- Drives a bronze worm wheel from a servo motor in a robot's gear housing. One design must serve two wheels: 38 teeth at a centre distance of 63, and 30 teeth at 53. Normal module 2.5, flanks at 20 degrees in the axial section, right-hand, two starts, pitch diameter 29.6.
- Datum: middle of the thread, on the worm's axis.
- Wheel rims are 103 and 83 in diameter and 18 wide.
- Two bearings 25 x 47 x 12 with their inner faces at ±35; a lip seal for a 25 shaft at 49 to 56 on the motor's side.
- The motor's face is at 60 and its pilot reaches 57. Its 14 shaft is 30 long, with a 5 mm key from 33 to 53.
- It goes in lengthwise through a 47 bore, with the wheel already in place.
- 1.27 N m rated, 2.32 peak, 3,000 rpm, grease for life.
- 320 a year.

Sliding on bronze at 3,000 rpm calls for a hard, smooth flank, so I turn it from 16MnCr5, case-harden it, grind its journals and, true to them, its bore to 14 H7, and polish its flanks.

The thread is 34.6 over its tips and 32 long. In the 47 bore that leaves 6.2 to one side, enough to pass a rim that overlaps the thread by 5.8 and then move across into mesh. Beside the thread the body drops to 22: at 16 from the middle the larger rim is only 14 from the axis, so the bearings' shoulders of 30 can't begin there. They start at 27.

Cut off square at ±16, the thread would run out there to knife edges, which would harden right through and could chip into the mesh. So before hardening, each end is milled down to the neck, back to where the thread's tip is 1 wide, and its edges are rounded by hand to 0.3, which isn't drawn. That takes the flanks only beyond 12.9 from the middle; both wheels touch them within 11.

There is no room for a coupling. The motor's shaft plugs into a 14 bore that ends at 29, 1 short of touching. Its keyway is 5.1 wide, so the key still slides in after hardening, and it starts from a 19.5 relief that gives the broach chip room. The journal runs on to 56 and carries the seal too.

CAD program (build123d, mm):

```python
"""Worm."""

import math
from typing import NamedTuple
from build123d import *

LEAD_IN = 0.5  # chamfer on the tail, the shoulders and the bore's mouth
K6 = 0.012


class Bearing(NamedTuple):
    d: float
    outer: float
    width: float


class Key(NamedTuple):
    """DIN 6885 A, with the depths of its seats in shaft and hub."""

    width: float
    height: float
    length: float
    in_shaft: float
    in_hub: float


B6005 = Bearing(25, 47, 12)
MOTOR_KEY = Key(5, 5, 20, 3, 2.3)
MOTOR_SHAFT = 14
MODULE, PRESSURE_ANGLE, WORM_STARTS, WORM_PITCH_D = 2.5, 20, 2, 29.6
LEAD_ANGLE = math.degrees(math.asin(WORM_STARTS * MODULE / WORM_PITCH_D))
WORM_LEAD = WORM_STARTS * math.pi * MODULE / math.cos(math.radians(LEAD_ANGLE))
WORM_D, WORM_ROOT, WORM_ROOT_W, WORM_L = WORM_PITCH_D + 2 * MODULE, WORM_PITCH_D - 2.5 * MODULE, 1.85, 32
WORM_END_W = 1  # the thread's tip where its ends are milled back; their edges are then rounded by hand, before hardening
WORM_NECK_D, WORM_NECK_END, WORM_SHOULDER_D, WORM_SHOULDER = 22, 27, 30, 35
JOURNAL_D, WORM_TAIL, WORM_NOSE = B6005.d + K6, WORM_SHOULDER + B6005.width, 56
WORM_BORE_END, WORM_RELIEF_D, WORM_RELIEF_W = 29, 19.5, 6  # the motor's shaft plugs in; chip room for the broach
WORM_KEYWAY = MOTOR_KEY._replace(width=MOTOR_KEY.width + 0.1)  # the motor's key slides in, also after the quench; 0.04 degrees at the 38-tooth wheel
WORM_OUTSIDE = [
    (JOURNAL_D, -WORM_TAIL, LEAD_IN), (JOURNAL_D, -WORM_SHOULDER), (WORM_SHOULDER_D, -WORM_SHOULDER, LEAD_IN),
    (WORM_SHOULDER_D, -WORM_NECK_END), (WORM_NECK_D, -WORM_NECK_END), (WORM_NECK_D, -WORM_L / 2), (WORM_D, -WORM_L / 2),
    (WORM_D, WORM_L / 2), (WORM_NECK_D, WORM_L / 2), (WORM_NECK_D, WORM_NECK_END), (WORM_SHOULDER_D, WORM_NECK_END),
    (WORM_SHOULDER_D, WORM_SHOULDER, LEAD_IN), (JOURNAL_D, WORM_SHOULDER), (JOURNAL_D, WORM_NOSE, 1)]
WORM_INSIDE = [(MOTOR_SHAFT, WORM_BORE_END), (MOTOR_SHAFT, WORM_NOSE, LEAD_IN)]


def chamfered(outside, inside=()):
    """The outside and the bore of a turned piece as (radius, z), with their chamfers cut."""
    bore = list(inside) or [(0, outside[0][1])]
    if bore[0][1] > outside[0][1]:
        bore = [(0, outside[0][1]), (0, bore[0][1]), *bore]
    if bore[-1][1] < outside[-1][1]:
        bore = [*bore, (0, outside[-1][1])]
    loop = [*outside, *bore[::-1]]
    spots = [Vector(p[0] / 2, p[1]) for p in loop]
    corners = [[spots[k]] if len(p) < 3 else [spots[k] + (spots[n % len(loop)] - spots[k]).normalized() * p[2] for n in (k - 1, k + 1)] for k, p in enumerate(loop)]
    return [[(v.X, v.Y) for corner in side for v in corner] for side in (corners[:len(outside)], corners[len(outside):])]


def outline(points, plane=Plane.XZ):
    with BuildSketch(plane) as sketch:
        with BuildLine():
            Polyline(*[p for p, q in zip(points, [*points[1:], points[0]]) if math.dist(p, q) > 1e-6], close=True)
        make_face()
    return sketch.sketch


def turned(outside, inside=()):
    """Half section of a turned piece, to be revolved about z."""
    return outline([p for side in chamfered(outside, inside) for p in side])


def bore(plane, d, depth, lead_in=0.0):
    """Sinks a round pocket from plane into the part that is being built."""
    down = (Align.CENTER, Align.CENTER, Align.MAX)
    with Locations(plane):
        Cylinder(d / 2, depth, align=down, mode=Mode.SUBTRACT)
        if lead_in:
            Cone(d / 2, d / 2 + lead_in, lead_in, align=down, mode=Mode.SUBTRACT)


def keyway(key, bore_d, z0, z1):
    """Broaches a keyway on the +x side of the bore of the part that is being built."""
    with Locations((0, 0, z0)):
        Box(bore_d / 2 + key.in_hub, key.width, z1 - z0, align=(Align.MIN, Align.CENTER, Align.MIN), mode=Mode.SUBTRACT)


def one_turn(section):
    """What a section cuts in one right-hand turn along the worm's lead, starting on +x at z = 0."""
    with BuildPart() as groove:
        with BuildLine() as path:
            Helix(WORM_LEAD, WORM_LEAD, WORM_PITCH_D / 2)
        sweep(outline(section), path.line, is_frenet=True)
    return groove.part


def worm_groove():
    """One turn of the worm's right-hand groove, starting on +x at z = 0."""
    root, over = WORM_ROOT / 2, WORM_D / 2 + 0.3
    wide = WORM_ROOT_W / 2 + (over - root) * math.tan(math.radians(PRESSURE_ANGLE))
    return one_turn([(root, -WORM_ROOT_W / 2), (over, -wide), (over, wide), (root, WORM_ROOT_W / 2)])


def worm_run_out():
    """Takes the knife edge off one start at the thread's +z end, down to the neck; it follows the groove and so clears the next thread."""
    neck, over = WORM_NECK_D / 2 - 0.3, WORM_D / 2 + 0.3
    wide = WORM_ROOT_W / 2 + (WORM_D - WORM_ROOT) / 2 * math.tan(math.radians(PRESSURE_ANGLE))
    middle = WORM_L / 2 - WORM_END_W - wide  # of the groove, where the tip beside it is still WORM_END_W wide
    low, high = 0.3, WORM_L / 2 - middle + 0.3
    return one_turn([(neck, low), (over, low), (over, high), (neck, high)]).moved(Location((0, 0, middle), (0, 0, 360 * middle / WORM_LEAD)))


groove, run_out = worm_groove(), worm_run_out()
with BuildPart() as thread:
    Cylinder(WORM_D / 2, WORM_L, rotation=(0, 0, 45))
    for step in range(-4, 3):  # two starts, half a lead apart
        with Locations((0, 0, step * WORM_LEAD / WORM_STARTS)):
            add(groove, mode=Mode.SUBTRACT)
    for end in (0, 180):
        for start in (0, 180):
            with Locations(Location((0, 0, 0), (end, 0, start))):
                add(run_out, mode=Mode.SUBTRACT)
with BuildPart() as worm:
    revolve(turned([p for p in WORM_OUTSIDE if p[0] < WORM_D], WORM_INSIDE), Axis.Z)
    bore(Plane.XY.offset(WORM_BORE_END + WORM_RELIEF_W), WORM_RELIEF_D, WORM_RELIEF_W)
    keyway(WORM_KEYWAY, MOTOR_SHAFT, WORM_BORE_END + WORM_RELIEF_W, WORM_NOSE)
    add(thread.part)

result = worm.part
```
